On each side of a floor scrubber, behind the drive axle, an optical sensor watches for stair edges while the machine reverses, and it needs a bracket under the frame. The sensor's foot lies flat against an upright face that looks to the rear, its centre 47 mm below the underside of an 8 mm steel frame plate; it has two M6 x 12 screws 44 mm apart through a 6 mm foot, on a line square to its sight, which points outward and 54 degrees below the level. The sensor weighs 40 g, the place is wet and gets knocked by debris, and the yearly need is 600, half for each side.

The aim of the sensor is what matters, so the screw holes set it and nothing is left to adjust. Sight at 54 degrees below the level means a screw line that rises outward at 36 degrees, and the two holes are cut on that line.

I make the tab from 6 mm S235 by laser and weld its 58 mm top edge to the frame plate. The sensor's foot takes 6 mm of the 12 mm screw, and the tab's 6 mm takes the rest as thread. No nuts are needed, and nothing stands proud in front.

The lower edge slopes roughly with the screw line, which leaves the sensor's view clear and still keeps nearly 5 mm of steel below the lower hole. Because the tab is flat and drilled right through, turning it round gives the other side's bracket.

The model, in CadQuery:

```python
"""Sensor tab, drawn for the right side. x runs outward from the machine's middle, y forward from the middle of the tab's thickness,
z up from the floor; the underside of the frame plate is at z = 218."""

import math
import cadquery as cq

PLATE_Z = 218
REAR_DROP_AT = (305, 182, 171)
REAR_DROP_DIP = 54
FEET = {"drop sensor": (44, 0)}
LUG_T = 6
SIDES = (-1, 1)

x, y, z = REAR_DROP_AT
dip = math.radians(REAR_DROP_DIP)
reach = FEET["drop sensor"][0] / 2
feet = [(x + i * reach * math.sin(dip), z + i * reach * math.cos(dip)) for i in SIDES]

holes = cq.Workplane("XZ").pushPoints(feet).circle(6 / 2).extrude(LUG_T, both=True)

result = (
    cq.Workplane("XZ")
    .polyline([(x - 29, PLATE_Z), (x - 29, z - 28), (x + 29, z + 4), (x + 29, PLATE_Z)])
    .close()
    .extrude(LUG_T / 2, both=True)
    .edges("|Y")
    .edges("not >Z")
    .fillet(6)
    .cut(holes)
)
```
